In a robot vacuum's bin, air rises from the dust room through a flat filter to the fan. Dust that slips round the filter's edge would reach the fan, so this joint has to be closed.

Requirements:
- The filter measures 129 x 68 mm; its frame is 4 mm wide on the narrowest sides.
- It stands over a flat shelf with a 121 x 60 mm window on the same centre.
- With the bin's lid shut, feet on the lid hold the filter 1.1 mm above the shelf.
- Suction of up to 3,000 Pa pulls the filter upward, against those feet.
- The user changes the filter; the seal stays in the bin.
- The snap-shut lid has little force to spare.
- Fine dust, some damp; 60,000 a year.

The gap is flat and fixed at 1.1 mm, so a soft frame cut from sheet will do. I take self-adhesive foam, 1.5 mm thick, which is squeezed by 0.4 mm, about a quarter. Suction lifts the filter, so the foam must follow it, and that squeeze is its reserve.

The outline is the filter's own, 129 x 68 mm. The band is 2 mm wide, half of the shelf under the filter. A 4 mm band would double the foam's area and so the force on the lid. The narrow band also leaves 2 mm to the window's edge, so a slightly crooked piece does not hang into the air.

The adhesive side goes on the shelf, and the filter lifts off clean. Steel-rule die cutting needs only a cheap tool; corners have a 1 mm radius inside and out.

The model, in CadQuery:

```python
"""Filter gasket."""

import cadquery as cq

FILTER = (129, 68, 8)
FILTER_SEAL_T = 1.5
FILTER_SEAL_W = 2


def centred(length, width, r):
    return cq.Sketch().rect(length, width).vertices().fillet(r)


opening = (
    cq.Workplane("XY")
    .placeSketch(centred(FILTER[0] - 2 * FILTER_SEAL_W, FILTER[1] - 2 * FILTER_SEAL_W, r=1))
    .extrude(FILTER_SEAL_T)
)

result = (
    cq.Workplane("XY")
    .placeSketch(centred(*FILTER[:2], r=1))
    .extrude(FILTER_SEAL_T)
    .cut(opening)
)
```
